- Carries one front rotor of a quadcopter. One part should serve left and right.
- Datum: motor axis; x outward along the arm, y across; mm.
- Motor on top: four M3 on a 19 mm circle, at 45 degrees to x. A 5.7 mm screw head on its axis stands 1.4 mm below its face.
- A brace is bolted on top with M3 at (-59, 8.5) and (-67, 8.5).
- The root is clamped between two plates 7 mm apart, whose edge crosses the arm near x = -158. M3 screws pass at (-164.0, -0.2) and (-154.7, -15.2).
- A third M3 screw at (-177.5, -4) carries circuit boards and must stay when the arm is pulled outward.
- The root locates against a block's right-angled corner at (-194, -1.8), whose faces look 40 and -50 degrees from x.
- Thrust: 42 N upward. Dry outdoor use.
- 6,000 a year; price matters more than stiffness.

The clamp gap sets the thickness at 7 mm. A flat profile, routed from phenolic laminate, can be turned over for the other side and costs little.

The arm is 13 mm wide behind the motor and widens toward the root. The most stressed section lies outside the clamp, at x = -139, where it is 18.7 mm wide: 42 x 139 / (18.7 x 7² / 6) = 38 MPa, against about 100 MPa for the sheet. Stiffness is the weak side, since the tip rises about 15 mm at full thrust.

The third screw lies in a 3.3 mm slot that is open at the inner end, so the arm slides off it outward. The root's inner end has two square flanks that sit 0.05 mm off the locating block.

A lug of 4.5 mm radius round each brace hole keeps those holes outside the 13 mm strip that carries the bending. A 9 mm opening clears the screw head under the motor, and there is a small three-cornered window at the tip.

The part in FreeCAD (millimetres):

```python
"""Front arm."""

import math
import FreeCAD as App
import Part
from FreeCAD import Vector

WHEELBASE = 435
MOTOR_AT = WHEELBASE / 2 / math.sqrt(2)
ARM_T = 7
M3_CLEAR = 3.2
FRONT_POST = (25.5, -66)
STACK_Y, STACK_PITCH = -27.5, 30.5  # the standard 30.5 mm board pattern
STACK_FRONT = (STACK_PITCH / 2, STACK_Y - STACK_PITCH / 2)
FRONT_NUT = (28, -48.5)
FRONT_SWEEP = -40
ARM_W, ARM_TAPER, NECK_X, NECK_R = 13, 0.04, -28, 16
MOTOR_PCD, MOTOR_LOBE_R, SHAFT_OPENING = 19, 6.5, 9  # four M3 on 19 mm, as on 3115 motors
TIP_X, TIP_R = 18, 5
FRONT_LUG_X, REAR_LUG_X, LUG_PITCH, LUG_Y, LUG_R, LUG_BLEND = -59, -80, 8, 8.5, 4.5, 4
ROOT_R, ROOT_SLOT_W, ROOT_SLOT_L = 5, 3.3, 25
KEY_SPINE, KEY_BAR, KEY_PLAY = (8, 44), (38, 6), 0.05  # the cross that the four roots lie against
ROOT_X, ROOT_Y = KEY_SPINE[0] / 2 + KEY_PLAY + ROOT_R, KEY_BAR[1] / 2 + KEY_PLAY + ROOT_R


def both(*points):
    """Places on the +x side with their mirror images."""
    return [(side * x, y) for x, y in points for side in (1, -1)]


def belt(circles):
    """The face inside a taut line that runs anticlockwise round circles (x, y, r); a negative r is a hollow of the outline."""
    def rim(circle, heading):
        x, y, r = circle
        return Vector(x + r * math.sin(heading), y - r * math.cos(heading), 0)

    runs = []
    for c0, c1 in zip(circles, circles[1:] + circles[:1]):
        dx, dy = c1[0] - c0[0], c1[1] - c0[1]
        heading = math.atan2(dy, dx) - math.asin((c1[2] - c0[2]) / math.hypot(dx, dy))
        runs.append((c0, c1, heading))
    edges = []
    for (c0, c1, heading), (_, _, onward) in zip(runs, runs[1:] + runs[:1]):
        turn = (onward - heading) % math.copysign(2 * math.pi, c1[2])  # left round a circle, right round a hollow
        end = rim(c1, heading)
        edges.append(Part.LineSegment(rim(c0, heading), end).toShape())
        edges.append(Part.Arc(end, rim(c1, heading + turn / 2), rim(c1, onward)).toShape())
    return Part.Face(Part.Wire(edges))


def rounded(corners, radius):
    """A polygon prism of the arm's thickness with every upright edge rounded."""
    points = [Vector(x, y, 0) for x, y in corners]
    prism = Part.Face(Part.makePolygon(points + points[:1])).extrude(Vector(0, 0, ARM_T))
    return prism.makeFillet(radius, [e for e in prism.Edges if e.BoundBox.ZLength > ARM_T / 2])


def holes(places, diameter):
    """Round holes, for an arm to subtract."""
    return [Part.makeCylinder(diameter / 2, ARM_T, Vector(x, y, 0)) for x, y in places]


def arm_place(sweep):
    """An arm's frame on the floor: origin under its motor, x outward."""
    return App.Placement(Vector(MOTOR_AT, math.copysign(MOTOR_AT, sweep), 0), App.Rotation(Vector(0, 0, 1), sweep))


def on_arm(sweep, point):
    """A place of the frame's +x side, in the arm's own coordinates."""
    local = arm_place(sweep).inverse().multVec(Vector(point[0], point[1], 0))
    return local.x, local.y


def lug_x(sweep):
    return FRONT_LUG_X if sweep < 0 else REAR_LUG_X


def lug_holes(sweep):
    """The two brace screws of an arm, in its own coordinates."""
    return [(lug_x(sweep) - k * LUG_PITCH, -math.copysign(LUG_Y, sweep)) for k in (0, 1)]


def half_width(from_lug):
    """An arm is parallel outside its lug and widens from there to its root."""
    return ARM_W / 2 + ARM_TAPER * max(-from_lug - LUG_PITCH, 0)


MOTOR_HOLE = MOTOR_PCD / 2 / math.sqrt(2)
MOTOR_HOLES = both((MOTOR_HOLE, MOTOR_HOLE), (MOTOR_HOLE, -MOTOR_HOLE))


def root_slot(x, y):
    """The slot round a stack screw at x, y, running inward past the end of the root."""
    r = ROOT_SLOT_W / 2
    top, bottom = Vector(x, y + r, 0), Vector(x, y - r, 0)
    inward = Vector(-ROOT_SLOT_L, 0, 0)
    end = Part.Arc(bottom, Vector(x + r, y, 0), top).toShape()
    sides = Part.makePolygon([top, top + inward, bottom + inward, bottom])
    return Part.Face(Part.Wire([end] + sides.Edges)).extrude(Vector(0, 0, ARM_T))


def arm(sweep, root, stack_screw, root_holes):
    """root: the circles of the clamped end, in the frame's coordinates, from the arm's +y edge round to its -y edge."""
    x, side, edge = lug_x(sweep), -math.copysign(1, sweep), ARM_W / 2

    def flank(s):
        circles = [(MOTOR_HOLE, s * MOTOR_HOLE, MOTOR_LOBE_R), (-MOTOR_HOLE, s * MOTOR_HOLE, MOTOR_LOBE_R), (NECK_X, s * (edge + NECK_R), -NECK_R)]
        if s != side:
            return circles + [(x - LUG_PITCH, s * (edge + NECK_R), -NECK_R)]
        clear = LUG_R + LUG_BLEND
        return circles + [(x + clear, s * (edge + LUG_BLEND), -LUG_BLEND), *[(*hole, LUG_R) for hole in lug_holes(sweep)],
                          (x - LUG_PITCH - clear, s * (half_width(-LUG_PITCH - clear) + LUG_BLEND), -LUG_BLEND)]

    outline = belt([(TIP_X, 0, TIP_R), *flank(1), *[(*on_arm(sweep, (u, v)), r) for u, v, r in root], *flank(-1)[::-1]])
    cuts = holes(MOTOR_HOLES + lug_holes(sweep) + [on_arm(sweep, hole) for hole in root_holes], M3_CLEAR)
    cuts.append(root_slot(*on_arm(sweep, stack_screw)))  # open, so that the arm slides out and the boards stay
    cuts += holes([(0, 0)], SHAFT_OPENING)
    cuts.append(rounded([(11.5, -4.5), (22, 0), (11.5, 4.5)], 1.7))
    return outline.extrude(Vector(0, 0, ARM_T)).cut(cuts)


root = [(24.5, -38.5, ROOT_R), (19, STACK_Y - ROOT_Y, ROOT_R), (ROOT_X, STACK_Y - ROOT_Y, ROOT_R), (ROOT_X, -50, ROOT_R), (*FRONT_POST, 5.5), (36, -78, -8)]

result = arm(FRONT_SWEEP, root, STACK_FRONT, [FRONT_NUT, FRONT_POST])
Part.show(result)
```
